A servo reads its angle with a potentiometer mounted right under the output shaft. The two shafts are in line within ordinary moulding error, and something must carry the turn from one to the other without play. The output shaft must not bear down on the potentiometer through it in use.

Heights from the end of the potentiometer's threadless bush:
- Potentiometer shaft: 3.0 mm across, 2.4 mm long, with a flat 0.8 mm from its axis.
- Output shaft: 5 mm across, lower end at 3.5 mm, with a slot right across it, 1.6 mm wide and 1.7 mm deep, parallel to the flat at neutral.
- Both stand in a fixed bore of 5.9 mm at its narrowest.
- The output shaft is pushed in from above, after the rest is in place.
- Travel 95 degrees each way; only the potentiometer's friction to overcome; 0 to 55 °C.
- Volume: 20,000 a year.

No play at either end is the whole task. A plain 1.5 mm tongue in the 1.6 mm slot could twist by 0.1/4.6 rad, about 1.2 degrees each way, and the servo would hunt within it. So the tongue has four small ribs, 1.68 mm over each pair, which crush as the output shaft comes down. Chamfered tips lead them in.

Acetal suits that: it gives without cracking and slides easily. Moulding forms ribs and flatted hole in one shot.

The lower end is a cup, 5.2 mm across and 3.2 high, so it clears the 5.9 mm bore. Its hole is 2.95 mm with the flat at 0.775 mm, tight on both the round and the flat of the potentiometer's shaft.

The cup stands 0.1 mm above the bush and ends 0.2 mm below the output shaft, and the tongue stops 0.2 mm short of the slot's floor. So the output shaft never bears on it end to end; only the ribs' friction can pass.

The model, in CadQuery:

```python
"""Sensor coupling. Passes only the turn of the output shaft to the potentiometer, and is tight on both.

z = 0 is the cup's underside, 0.1 mm above the end of the potentiometer's bush.
"""

import cadquery as cq

LEAD_IN, END_PLAY = 0.3, 0.1
SLOT_W = 1.6
SENSOR_SHAFT_D = 3.0
SENSOR_SHAFT_L = 2.4
SENSOR_FLAT = 0.8
CUP_D, CUP_H, CUP_GRIP = 5.2, 3.2, 0.025  # tight on the shaft's round and on its flat
TONGUE, RIB_X, RIB_R, RIB_CRUSH = (4.6, 1.5, 1.7), 1.6, 0.35, 0.04  # four crush ribs, each proud of the slot's flank
UP = (True, True, False)

cup = (
    cq.Workplane("XZ")
    .polyline([(0, 0), (CUP_D / 2, 0), (CUP_D / 2 - 0.05, CUP_H), (0, CUP_H)])
    .close()
    .revolve(360, (0, 0), (0, 1))
)
tongue = (
    cq.Workplane("XY", origin=(0, 0, CUP_H))
    .box(*TONGUE, centered=UP)
    .faces(">Z")
    .edges("|X")
    .chamfer(LEAD_IN)
)

rib_y, rib_h = SLOT_W / 2 + RIB_CRUSH - RIB_R, TONGUE[2] - LEAD_IN
rib_top = rib_h + LEAD_IN - 0.05
rib = (
    cq.Workplane("XZ")
    .polyline([(0, 0), (RIB_R, 0), (RIB_R, rib_h), (RIB_R - LEAD_IN, rib_top), (0, rib_top)])
    .close()
    .revolve(360, (0, 0), (0, 1))
)
coupling = cup.union(tongue)
for x in (-RIB_X, RIB_X):
    for y in (-rib_y, rib_y):
        coupling = coupling.union(rib.translate((x, y, CUP_H)))

socket_h = SENSOR_SHAFT_L - END_PLAY
socket = (
    cq.Workplane("XY")
    .circle(SENSOR_SHAFT_D / 2 - CUP_GRIP)
    .extrude(socket_h)
    .cut(
        cq.Workplane("XY", origin=(0, SENSOR_FLAT - CUP_GRIP, 0))
        .box(CUP_D, CUP_D, socket_h, centered=(True, False, False))
    )
)
mouth = cq.selectors.BoxSelector(
    (-SENSOR_SHAFT_D / 2 - 0.2, -SENSOR_SHAFT_D / 2 - 0.2, -0.1),
    (SENSOR_SHAFT_D / 2 + 0.2, SENSOR_SHAFT_D / 2 + 0.2, 0.1),
    boundingbox=True,
)
coupling = coupling.cut(socket).faces("<Z").edges(mouth).chamfer(LEAD_IN)

result = coupling
```
